- Holds the spring-loaded eye screw that keeps a seabed float's release wire taut.
- Datum: the top of the base plate, and the upright face on which the spring bears.
- The M8 screw lies level, 40 mm above the plate, and must slide freely.
- The spring, 20 mm across, pushes on the datum face with 150 N, toward the wire.
- On the wire's side the screw's eye, 18 mm across, is centred 40 mm from the datum face. It must be able to draw in by at least 25 mm.
- The base plate has two holes for M6 bolts on the wire's side, 28 and 50 mm from the datum face, in line with the screw.
- Up to a year in seawater.
- 60 a year.

The spring tries to fold an upright over, so bending sets the thickness. I cut an angle from 4 mm 316 sheet, 24 mm wide, and bend it once. The foot is weakest at its first bolt hole, 6.6 mm wide: 150 N x 38 mm on a section of (24 - 6.6) x 4²/6 = 46.4 mm³ gives 123 MPa, against a yield of about 205. In 2.5 mm sheet the same load gives some 320 MPa, and the foot would stay bent.

The foot reaches 60 mm toward the wire, over both bolts, so the spring's push presses its toe onto the plate. The eye can draw in 40 - 9 - 4 = 27 mm before it meets the leg. The width leaves 2 mm beside the spring. The screw's hole is 9 mm, so that it slides, and it is drilled after bending, which keeps its height true. The inside bend radius is 5 mm, and the top corners are rounded to 10 mm.

The model, in OpenSCAD:

```openscad
// Tensioner bracket.

$fn = 96;

PIVOT_Z = 40;
BRACKET_THICK = 4;
BRACKET_WIDTH = 24;
BRACKET_FOOT = 60;
BRACKET_HOLES = [28, 50];
TENSIONER_HEIGHT = 54;
CLEAR_6 = 6.6;
CLEAR_8 = 9;

BRACKET_BEND = 5;
BRACKET_CORNER = 10;
height = TENSIONER_HEIGHT;
holes = [[CLEAR_8, PIVOT_Z]];
eps = 0.01;

// Points of an arc about c, from angle a to angle b.
function arc(c, r, a, b, n = $fn / 4) =
    [for (i = [0:n]) let (t = a + (b - a) * i / n) c + r * [cos(t), sin(t)]];

// The bent strip, seen from the side.
module side() {
    outer = BRACKET_BEND + BRACKET_THICK;
    centre = [outer, outer];
    polygon(concat(
        [[BRACKET_FOOT, 0], [BRACKET_FOOT, BRACKET_THICK]],
        arc(centre, BRACKET_BEND, 270, 180),
        [[BRACKET_THICK, height + eps], [0, height + eps]],
        arc(centre, outer, 180, 270)
    ));
}

// The upright's outline, with its top corners rounded.
module front() {
    hull() {
        for (s = [-1, 1])
            translate([s * (BRACKET_WIDTH / 2 - BRACKET_CORNER), height - BRACKET_CORNER])
                circle(BRACKET_CORNER);
        translate([-BRACKET_WIDTH / 2, -eps])
            square([BRACKET_WIDTH, BRACKET_THICK]);
    }
}

module bracket() {
    difference() {
        intersection() {
            rotate([90, 0, 0])
                linear_extrude(BRACKET_WIDTH + 2 * eps, center = true)
                    side();
            translate([-eps, 0, 0])
                rotate([90, 0, 90])
                    linear_extrude(BRACKET_FOOT + 2 * eps)
                        front();
        }
        for (h = holes)
            translate([-eps, 0, h[1]])
                rotate([0, 90, 0])
                    cylinder(d = h[0], h = BRACKET_THICK + 2 * eps);
        for (x = BRACKET_HOLES)
            translate([x, 0, -eps])
                cylinder(d = CLEAR_6, h = BRACKET_THICK + 2 * eps);
    }
}

bracket();
```
